This is the moving conductor of a vacuum switch: 1,250 A, and 10 kA for 4 s. Heights run from its contact seat, switch closed. The contact, 40 mm across, has a socket 12.2 mm wide and 1.3 deep. A shield cup with a 0.6 mm floor seats at 8 mm and a bellows cuff at 8.6; both have 29.5 mm bores and are brazed on. A fixed guide runs from 17.1 to 58.1 mm, with a 24 mm bore and two opposite keys, 3.94 wide and 21.1 between faces; it slides on from the outer end. A cone in its inner end, 24.8 mm wide at the mouth and 21 mm wide 8 mm further in, bevels the keys. Travel must stop at 5 mm, against the guide's 26 mm end. The outer end, at 86.8 mm, takes an M10 x 1.5 rod 18 deep, a 21 mm spanner and a lead clamp. It must show when wear has sunk it 3 mm. Loads: 300 N push, 160 N pull, 100 N sideways, 20 N m twist. 20,000 a year.

Oxygen-free copper suits both the current and the vacuum braze. The 38 mm head, 8 thick, is upset from rod; the rest is turned and tapped, and the flats and keyways are milled.

A 29.3 mm shoulder centres shield and bellows. It ends at 12.1 mm, so it meets the guide after exactly 5 mm. Above it a 23.9 mm journal runs in the guide with 0.1 of play.

The terminal is 23 mm across with flats 21 apart. A 4 mm keyway continues each flat down the journal, so the guide's keys pass over the flats and drop straight in. They take part of the twist that would otherwise reach the bellows.

Round the M10 thread 324 mm² of copper remains: 3.9 A/mm². The hole is drilled 23 deep to give the tap room. A 2.5 mm spot on one flat has its top edge 3 mm above the guide's face, so it has just disappeared at the wear limit.

CAD program (CadQuery, mm):

```python
"""Moving stem. Stands on the seat of its contact."""

from math import radians, tan
import cadquery as cq

LENGTH = 150
TRAVEL = 5  # to the over-travel stop, 1 beyond the widest gap that is allowed
WEAR = 3  # erosion allowed on both contacts together
BRAZE_PLAY = 0.2  # on the diameter of a brazed seat
PLAY = 0.1  # journal in guide
ENVELOPE_L = 50
RING_T = 0.8
CAP_H = 12.5
WELL_DEPTH = 9
RETAINER_PROUD = 6.5
CAP_T = 0.8
STUD_L = 36
COLLAR_PROUD = 3
STEM_D, STEM_FLATS, EDGE = 23, 21, 0.4
TAP_D, TAP_PITCH, TAP_SINK = 10, 1.5, 10.6
TAP_DEPTH, DRILL_DEPTH = 18, 23
DOT_D, DOT_ANGLE = 2.5, 120
JOURNAL_SUNK, KEY_W = 2, 4  # the journal begins under the guide's face; each flat runs on in it as a keyway
HEAD_D, MOVING_HEAD_T = 38, 8
SPIGOT_D = 12
SPIGOT_H = 1.2
BELLOWS_BORE = 29.5
BELLOWS_L = 34
THIN_T = 0.6
GUIDE_BORE = 24
GUIDE_L = 41
JOURNAL_D = GUIDE_BORE - PLAY
SHOULDER_D = BELLOWS_BORE - BRAZE_PLAY  # centres the shield and the bellows
FIXED_CAP_Z = STUD_L + COLLAR_PROUD
ENVELOPE_Z = FIXED_CAP_Z + CAP_H + RING_T
MOVING_CAP_Z = ENVELOPE_Z + ENVELOPE_L + RING_T
WELL_Z = MOVING_CAP_Z + CAP_H - WELL_DEPTH
RETAINER_Z = MOVING_CAP_Z + CAP_H + RETAINER_PROUD
GUIDE_Z = RETAINER_Z - CAP_T
BELLOWS_Z = WELL_Z - CAP_T - BELLOWS_L
HOOD_Z = BELLOWS_Z - THIN_T
STEM_Z = HOOD_Z - MOVING_HEAD_T
STEM_L = LENGTH - STEM_Z
SHOULDER_H = GUIDE_Z - GUIDE_L - TRAVEL - STEM_Z
JOURNAL_H = GUIDE_Z - JOURNAL_SUNK - STEM_Z
KEYWAY_H = SHOULDER_H + KEY_W / 2 + PLAY  # to the middle of its round end
DOT_DEPTH = DOT_D / 2 / tan(radians(DOT_ANGLE / 2))
DOT_H = GUIDE_Z + WEAR - DOT_D / 2 - STEM_Z  # the mark has sunk into the guide when the contacts are worn out

stem, journal, shoulder, head, spigot = STEM_D / 2, JOURNAL_D / 2, SHOULDER_D / 2, HEAD_D / 2, SPIGOT_D / 2
part = (
    cq.Workplane("XZ")
    .polyline([(0, -SPIGOT_H), (spigot, -SPIGOT_H), (spigot, 0), (head, 0), (head, MOVING_HEAD_T), (shoulder, MOVING_HEAD_T),
               (shoulder, SHOULDER_H), (journal, SHOULDER_H), (journal, JOURNAL_H - (journal - stem)), (stem, JOURNAL_H),
               (stem, STEM_L - EDGE), (stem - EDGE, STEM_L), (0, STEM_L)])
    .close()
    .revolve(360, (0, 0, 0), (0, 1, 0))
)

# flat and keyway
front = (
    cq.Workplane("XZ", origin=(0, -STEM_FLATS / 2, JOURNAL_H))
    .slot2D(2 * (JOURNAL_H - KEYWAY_H) + KEY_W, KEY_W, 90)
    .extrude(KEY_W)
    .moveTo(0, STEM_L / 2)
    .rect(STEM_D, STEM_L)
    .extrude(KEY_W)
)
part = part.cut(front).cut(front.mirror("XZ"))

# chamfers at the ends of the flats
chamfers = (
    cq.Workplane("YZ")
    .pushPoints([(-STEM_FLATS / 2, STEM_L), (STEM_FLATS / 2, STEM_L)])
    .polygon(4, 2 * EDGE)
    .extrude(stem, both=True)
)
part = part.cut(chamfers)

part = (
    part.faces(">Z").workplane(origin=(0, 0, STEM_L))
    .cskHole(TAP_D, TAP_SINK, 90, depth=TAP_DEPTH)
    .faces(">Z").workplane(origin=(0, 0, STEM_L))
    .hole(TAP_D - TAP_PITCH, DRILL_DEPTH)
)

dot = cq.Solid.makeCone(DOT_D / 2, 0, DOT_DEPTH, cq.Vector(0, -STEM_FLATS / 2, DOT_H), cq.Vector(0, 1, 0))
result = part.cut(cq.Workplane(obj=dot))
```
